Four of these joints hold the legs of a spraying drone on its two skids, which makes 480 a year. Skid and leg are both aluminium tubes of 18 x 1.5 mm. Their axes cross at 90°, and that crossing is the datum. The skid runs through, and the leg ends on it.

Both tubes have 3.4 mm cross holes, square to the plane of the two axes. The skid's hole is at the datum, and the leg's is 32 mm up its axis and 19 mm from its end.

A foam sleeve on the skid starts 19 mm from the datum on one side. The ground is 15 mm below the skid's axis, and the leg leans 22° from upright, across the skid. A hard landing sends 1.5 kN down the leg. Mud, water and crop chemicals are normal.

Two bores that cross inside one body would need a mould with several slides. At 480 a year I print it in PA12 instead, which is tough and takes mud and water.

The leg ends on a seat 13 mm from the skid's axis. Its ring-shaped end has π/4 x (18² - 15²) = 78 mm², so a hard landing presses on the nylon with 19 MPa, under half its strength. The load goes through this seat and not through the bolt.

Both bores are 18.3 mm, for printed tolerance. The walls are nearly 4 mm thick. The leg's socket reaches 48 mm from the datum and so holds 35 mm of tube against tilting. The skid's sleeve is 36 mm long and ends 1 mm short of the foam. Round pads, 28 mm across their faces, give the two M3 bolts flat seats.

The model, in build123d:

```python
"""Skid tee."""

import math
from build123d import *

CLEAR = {3: 3.4, 4: 4.5, 5: 5.5}
LEG_D = 18
GEAR_WALL = 1.5
TEE_WALL, TEE_RUN, TEE_REACH, TEE_PLAY, TEE_PAD_D = 4, 36, 48, 0.3, 9
TEE_BOLT_HALF = 14
SKID_TEE = dict(branch=LEG_D, angle=90, seat=13, bolt=32)


def polar(radius, angle):
    return radius * math.cos(math.radians(angle)), radius * math.sin(math.radians(angle))


UP = (Align.CENTER, Align.CENTER, Align.MIN)
DOWN = (Align.CENTER, Align.CENTER, Align.MAX)
ALONG_X = (0, 90, 0)


def branch_plane(angle):
    """Looks along a tee's branch, which lies in the xy plane."""
    return Plane(origin=(0, 0, 0), x_dir=(0, 0, 1), z_dir=(*polar(1, angle), 0))


def tee(branch, angle, seat, bolt):
    """One tube runs through along x, and the other ends in the branch."""
    with BuildPart() as body:
        Cylinder(LEG_D / 2 + TEE_WALL, TEE_RUN, rotation=ALONG_X)
        with Locations(branch_plane(angle)):
            Cylinder(branch / 2 + TEE_WALL - 0.1, TEE_REACH, align=UP)
        with Locations((0, 0), polar(bolt, angle)):
            Cylinder(TEE_PAD_D / 2, 2 * TEE_BOLT_HALF)
            Hole(CLEAR[3] / 2)
        Cylinder((LEG_D + TEE_PLAY) / 2, TEE_RUN, rotation=ALONG_X, mode=Mode.SUBTRACT)
        with Locations(branch_plane(angle).offset(seat)):
            Cylinder((branch + TEE_PLAY) / 2, TEE_REACH - seat, align=UP, mode=Mode.SUBTRACT)
            Cylinder(branch / 2 - GEAR_WALL, seat, align=DOWN, mode=Mode.SUBTRACT)
    return body.part


result = tee(**SKID_TEE)
```
